- Takes the drive from a motor pinion to a layshaft in a small robot joint.
- Datum: the shaft's shoulder, z = 0.
- Shaft: 4.97 mm seat from z = 0 to 8.4, on a 6 mm shoulder. It has a 2 mm cross hole at z = 2 for a spring pin 8 mm long.
- Pinion: 14 teeth, module 0.5, 20°, shift +0.4, at 13.75 mm centres; teeth from z = 4 to 8, hardened steel.
- Below: a plate at z = -0.5, with screw heads up to z = 1.1. Above: a plate at z = 8.5.
- Torque on the shaft: 1.9 N m peak, reversing, about 30 rpm, greased.
- Low mass is wanted, since sixteen of these ride in one arm.
- Yearly need: 32.

At 13.75 mm centres the 14-tooth pinion leaves a 10.25 mm pitch radius: 41 teeth of module 0.5. The shift is -0.4, which offsets the pinion's +0.4 and keeps the standard centres.

It meets a hardened pinion at 186 N of peak tooth force, so I use 16MnCr5 as well, hobbed and case-hardened, with the bore ground to 5 mm.

The teeth are 3.5 mm wide and start at 4 mm, which carries the 21.1 mm disc well over the screw heads. Below it, an 8 mm hub fills the height and takes the full length of the spring pin. At 1.9 N m each of the pin's two shear planes carries 1.9 / 0.005 = 380 N.

Six 4 mm holes on a 12.2 mm circle lighten the web. They clear the hub by 0.1 mm and leave about 1.3 mm of rim under the tooth roots.

CAD program (CadQuery, mm):

```python
"""Wheel."""

import math
import cadquery as cq


class Teeth:
    def __init__(self, module, count, shift=0):
        self.module = module
        self.count = count
        self.shift = shift

    @property
    def pitch_r(self):
        return self.module * self.count / 2

    @property
    def tip_r(self):
        return self.pitch_r + self.module * (self.shift + 1)

    @property
    def root_r(self):
        return self.pitch_r + self.module * (self.shift - 1.25)


EDGE = 0.3
WHEEL = Teeth(0.5, 41, -0.4)
PRESSURE_ANGLE = 20
BACKLASH = 0.04
ROOT_SPREAD = 0.3  # share of the tooth space that the feet of the teeth take
HUB_L = 4
WHEEL_W = 3.5
WHEEL_HUB_D = 8
WHEEL_BORE = 5
WHEEL_HOLES = (6, 4, 12.2)  # count, diameter, circle
WHEEL_PIN = (2, 8)  # ISO 8752


def polar(radius, angle):
    return (radius * math.cos(math.radians(angle)), radius * math.sin(math.radians(angle)))


def tooth_half_angle(teeth, backlash, radius):
    """Half the angle that an involute tooth covers at a radius."""
    pressure = math.radians(PRESSURE_ANGLE)
    roll = math.acos(min(1, teeth.pitch_r * math.cos(pressure) / radius))
    at_pitch = (math.pi / 2 + 2 * teeth.shift * math.tan(pressure)) / teeth.count - backlash / (2 * teeth.pitch_r)
    return math.degrees(at_pitch + math.tan(pressure) - pressure - math.tan(roll) + roll)


def gear(teeth, width, backlash=BACKLASH):
    """An involute gear with a tooth on +x."""
    root_r, tip_r = teeth.root_r, teeth.tip_r
    foot_r = teeth.pitch_r * math.cos(math.radians(PRESSURE_ANGLE))
    mid_r = (foot_r + tip_r) / 2
    foot, mid, tip = [tooth_half_angle(teeth, backlash, r) for r in (foot_r, mid_r, tip_r)]
    step = 360 / teeth.count
    root = foot + ROOT_SPREAD * (step / 2 - foot)
    profile = cq.Workplane("XY").moveTo(*polar(root_r, -root))
    for k in range(teeth.count):
        a = k * step
        profile = (
            profile.lineTo(*polar(foot_r, a - foot))
            .threePointArc(polar(mid_r, a - mid), polar(tip_r, a - tip))
            .threePointArc(polar(tip_r, a), polar(tip_r, a + tip))
            .threePointArc(polar(mid_r, a + mid), polar(foot_r, a + foot))
            .lineTo(*polar(root_r, a + root))
            .threePointArc(polar(root_r, a + step / 2), polar(root_r, a + step - root))
        )
    return profile.close().extrude(width)


pin_hole = (
    cq.Workplane("YZ", origin=(0, 0, HUB_L / 2))
    .circle(WHEEL_PIN[0] / 2)
    .extrude(WHEEL_HUB_D, both=True)
)

result = (
    cq.Workplane("XY")
    .circle(WHEEL_HUB_D / 2)
    .extrude(HUB_L)
    .union(gear(WHEEL, WHEEL_W).translate((0, 0, HUB_L)))
    .faces(">Z")
    .workplane(origin=(0, 0, 0))
    .hole(WHEEL_BORE)
    .faces("<Z")
    .edges(cq.selectors.RadiusNthSelector(0))
    .chamfer(EDGE)
    .faces(">Z")
    .workplane(origin=(0, 0, 0))
    .polarArray(WHEEL_HOLES[2] / 2, 0, 360, WHEEL_HOLES[0])
    .hole(WHEEL_HOLES[1])
    .cut(pin_hole)
)
```
